On the right flank of a pool cleaner, this part covers the running gear and carries the outer ends of its axles and drive shaft. Origin: centre of the cleaner at roller-axis height; x along, y outward, z up, in mm.

- Axles at x ±183, z 0, end at y 236.3. Their sleeves are 16 outside, with a 22 × 1.5 flange from y 219.5, and end at y 235.
- Drive shaft at x 0, z 13: sleeve 11 outside, 16 × 1.5 flange from y 217.5, ending at y 231.
- Four chassis posts, tips 9.4 across at y 219, take M4 bolts: (±128, −9) and (±64, −3). Rollers on the outer two need an end stop at y 216.3.
- Belt tensioners at (±88, 14.5), faces at y 219.3, are each clamped by an ST3.9 screw from inside. Round the screw, each face has a recess 8.2 across and 2 deep for the screw's boss.
- The shell's side is at y 223.5.
- 150 N on one axle when set down.
- Sun, chlorinated water. 4,000 a year.

Five bearings and clamps have to line up with a separate moulding, the chassis, so location decides this part.

Four close-fitting cups would fight each other: 0.1% difference in shrinkage over 256 mm is already 0.26 mm. So only the middle two cups fit closely, and only in height, with 0.15 mm of play. They are slots lengthwise, where the drive shaft's sleeve centres the plate. The outer two have 0.75 mm of room all round. The cups' faces stop the rollers at y 216.3.

The plate is moulded in ASA, which stands sunlight, with 3 mm walls. A dish 16 mm deep gives the sleeves their length and stiffens the plate; 1.8 mm ribs tie the posts' bosses together. Rings round the tensioner screws press on the tensioners' faces.

Bolt heads sit in wells, out of the way of pool walls. Two small holes drain the dish, and a third drains the seat behind the drive shaft. An arch rises over the shell's side, and a skirt hangs below. The floor of the hollow under the arch is the dish's upper wall. With the dish's own draft alone, it would fall away by 0.3 mm over 4.3 mm of depth and lock a straight-drawn core. So that wall is thickened on the hollow's side, from nothing at the rim to 0.4 mm at full depth, which gives the core 1° of draft.

The model, in CadQuery:

```python
"""Side plate right.

x runs along the cleaner and y up; z = 0 is the plate's rim, at y 224 of the brief, and outward is -z.
The plate is built as the left one, with z outward, and mirrored at the end.
"""

import math
import cadquery as cq

WALL, RIB_T = 3, 1.8
DRAFT = 1
PIN_DRAFT = 0.6  # bores, posts and ribs
TAP_PILOT = 3.1
TAP_BOSS = 8.4
M4_CLEAR = 4.5
RUN_FIT = 0.3
ROLLER_X = 183
DRIVE_Z = 13
TRACK_Y = 202.5
ECCENTRIC_AT = (88, 14.5)
ECCENTRIC_RING = 25
IDLER_L = 27
SLEEVE_D = 16
SLEEVE_Y = 219.5
SLEEVE_FLANGE = (22, 1.5)
BUSH_D = 11
BUSH_Y = 217.5
BUSH_FLANGE = (16, 1.5)
PLATE_Y, PLATE_H = 224, 16
PLATE_ROWS = [(0, 186, 0, 34, 47), (6, 186, 0, 33.5, 46.6), (PLATE_H, 185, 4, 25.5, 45)]  # z; the end's centre x, y and radius; top
ARCH_EDGE = [(-128, 34), (-108, 54), (-91, 79), (-66, 93), (-20, 100), (40, 92), (80, 75), (113, 54), (142, 34)]
ARCH_CREST = [(-97, 34), (-89, 47), (-78, 62), (-57, 73), (-19, 78), (22, 72), (55, 60), (84, 47), (108, 34)]
ARCH_RISE = (4.5, 0.22)  # height of the crest at its foot, and its slope
SKIRT, SKIRT_R = [(-152, -29), (-122, -41), (-86, -47), (86, -47), (122, -41), (152, -29)], 100
BOLT_POSTS = [(-128, -9), (-64, -3), (64, -3), (128, -9)]
POST_D, POST_BOSS, BOLT_WELL, BOLT_SEAT = 10, 15, 10, -2
POST_Y, POST_FIT, POST_PLAY = 219, 0.15, 1.5  # the posts end in cups of the side plate; the middle two are slots, which set its height, and the drive shaft centres it
DRAIN_HOLES = [(-162, -2, 4), (162, -2, 4), (0, DRIVE_Z, 3)]
SIDES = (-1, 1)


def tan(a):
    return math.tan(math.radians(a))


def pegs(places, z, d, length, draft=PIN_DRAFT):
    """Round bosses or holes that start at d and narrow by the draft along their way; a negative length runs downward."""
    size = abs(length)
    cone = cq.Solid.makeCone(d / 2, d / 2 - size * tan(draft), size, cq.Vector(0, 0, z), cq.Vector(0, 0, length / size))
    return cq.Workplane("XY").pushPoints(places).eachpoint(lambda loc: cone.moved(loc))


def tray(x, y, z, r=0, draft=DRAFT):
    """A block with round corners that narrows by the draft from z[0] to z[1]; x and y are half widths."""
    def outline(grow):
        sketch = cq.Sketch().rect(2 * (x + grow), 2 * (y + grow))
        return sketch.vertices().fillet(r + grow) if r else sketch

    height = z[1] - z[0]
    end = outline(-abs(height) * tan(draft)).moved(cq.Location((0, 0, height)))
    return cq.Workplane("XY", origin=(0, 0, z[0])).placeSketch(outline(0), end).loft(ruled=True)


def rib(a, b, t, z, draft=PIN_DRAFT):
    """A rib from a to b that is t thick at z[0]."""
    angle = math.degrees(math.atan2(b[1] - a[1], b[0] - a[0]))
    return (
        tray(math.dist(a, b) / 2, t / 2, z, 0, draft)
        .rotate((0, 0, 0), (0, 0, 1), angle)
        .translate(((a[0] + b[0]) / 2, (a[1] + b[1]) / 2, 0))
    )


def loft(wires):
    return cq.Workplane(obj=cq.Solid.makeLoft(wires, True))


def lozenge(z, x, y, r, top):
    """A straight bottom, round ends, and one long arc over the top."""
    rise = top - y
    big = (x * x + rise * rise - r * r) / (2 * (rise - r))
    reach = r / math.hypot(x, big - rise)
    right = (x + x * reach, y + (big - rise) * reach)
    left = (-right[0], right[1])
    return (
        cq.Workplane("XY", origin=(0, 0, z))
        .moveTo(*left)
        .threePointArc((0, top), right)
        .threePointArc((x + r, y), (x, y - r))
        .lineTo(-x, y - r)
        .threePointArc((-x - r, y), left)
        .close()
        .val()
    )


def plate_body(inset=0):
    heights = (-inset, PLATE_ROWS[1][0] - 0.4 * inset, PLATE_H - inset)
    return loft([lozenge(z, x, y, r - inset * k, top - inset) for z, k, (_, x, y, r, top) in zip(heights, (1, 1, 0.65), PLATE_ROWS)])


def arch_body(inset=0):
    def outline(points, shrink, height):
        points = [(x * (1 - shrink / 130), y - shrink * (y - points[0][1]) / 66) for x, y in points]
        points = [cq.Vector(x, y, height(y)) for x, y in points]
        return cq.Wire.assembleEdges([
            cq.Edge.makeSpline(points, parameters=[float(i) for i in range(len(points))]),
            cq.Edge.makeLine(points[-1], points[0])])

    foot, slope = ARCH_RISE
    crest = outline(ARCH_CREST, 0.2 * inset, lambda y: foot + slope * (y - ARCH_CREST[0][1]) - inset)
    if inset:
        return loft([outline(ARCH_EDGE, 0.3 + 0.2 * inset, lambda y: 2.5 - inset * 1.05), crest])
    return loft([outline(ARCH_EDGE, 0, lambda y: 0), outline(ARCH_EDGE, 0.3, lambda y: 2.5), crest])


def hollow_floor():
    """What the hollow under the arch leaves standing: the dish's outline at the rim, which widens by the draft with depth, so that the core draws straight."""
    _, x, y, r, top = PLATE_ROWS[0]
    return loft([lozenge(z, x, y, r + grow, top + grow) for z, grow in ((-1, 0), (6, 7 * tan(DRAFT)))])


IDLER_Y = (TRACK_Y - IDLER_L / 2 - RUN_FIT, TRACK_Y + IDLER_L / 2 + RUN_FIT)  # the faces that the idlers run between
POST_TIP = POST_D - 2 * (POST_Y - IDLER_Y[0]) * tan(PIN_DRAFT)


def make_side_plate_left():
    inside, cup, floor = PLATE_H - WALL, IDLER_Y[1] - PLATE_Y, POST_Y - PLATE_Y
    close, loose = (POST_TIP + POST_FIT) / 2, (POST_TIP + POST_PLAY) / 2
    sleeve_seats = [(-ROLLER_X, 0), (ROLLER_X, 0)]
    eccentric_seats = [(e * ECCENTRIC_AT[0], ECCENTRIC_AT[1]) for e in SIDES]
    seats = ((sleeve_seats, SLEEVE_D, SLEEVE_Y + SLEEVE_FLANGE[1] - PLATE_Y), ([(0, DRIVE_Z)], BUSH_D, BUSH_Y + BUSH_FLANGE[1] - PLATE_Y))

    # arch, skirt and the long dish
    skirt = cq.Workplane("XY").polyline(SKIRT).close().extrude(WALL).edges("|Z and (not >Y)").fillet(SKIRT_R)
    plate = (
        arch_body()
        .cut(arch_body(WALL).cut(hollow_floor()))
        .union(skirt)
        .union(plate_body())
        .cut(plate_body(WALL))
    )

    # ribs, and the cups for the chassis' posts
    for a, b in zip(BOLT_POSTS, BOLT_POSTS[1:]):
        plate = plate.union(rib(a, b, RIB_T, (inside + 0.5, 5)))
    plate = plate.union(pegs(BOLT_POSTS, cup, POST_BOSS, inside + 1 - cup, -PIN_DRAFT))
    round_cup = (
        cq.Workplane("XZ")
        .polyline([(0, cup), (loose + 0.7, cup), (loose + 0.02, cup + 0.7), (loose, floor), (0, floor)])
        .close()
        .revolve(360, (0, 0, 0), (0, 1, 0))
    )
    for x, y in BOLT_POSTS[::3]:
        plate = plate.cut(round_cup.translate((x, y, 0)))
    slot_mouth = tray(loose + 0.7, close + 0.7, (cup, cup + 0.8), close + 0.4, 45)
    slot = tray(loose, close, (floor, cup), close - 0.3, -PIN_DRAFT)
    for x, y in BOLT_POSTS[1:3]:
        plate = plate.cut(slot_mouth.translate((x, y, 0))).cut(slot.translate((x, y, 0)))

    # a ring that each eccentric is clamped on, round the boss of its screw
    ring = cup + WALL
    boss = ring - 1.6
    plate = (
        plate
        .union(pegs(eccentric_seats, ring, ECCENTRIC_RING, inside + 1 - ring, -PIN_DRAFT))
        .cut(pegs(eccentric_seats, ring, ECCENTRIC_RING - 3.2, inside - ring))
        .union(pegs(eccentric_seats, boss, TAP_BOSS - 0.4, inside - boss, -PIN_DRAFT))
        .cut(pegs(eccentric_seats, boss, TAP_PILOT + 0.1, inside - boss))
    )
    for places, d, seat in seats:  # seats of the bearing sleeves
        plate = (
            plate
            .union(pegs(places, seat, d + 5, inside + 1 - seat, -PIN_DRAFT))
            .cut(pegs(places, seat, d, inside - seat))
        )

    # bolt holes and drains
    plate = (
        plate
        .cut(pegs(BOLT_POSTS, PLATE_H, BOLT_WELL, BOLT_SEAT - PLATE_H))
        .cut(pegs(BOLT_POSTS, floor, M4_CLEAR + 0.5, BOLT_SEAT - floor))
    )
    for x, y, d in DRAIN_HOLES:
        plate = plate.cut(cq.Workplane("XY", origin=(x, y, inside - 0.5)).circle(d / 2).extrude(WALL + 1))
    return plate


result = make_side_plate_left().mirror("XY")
```
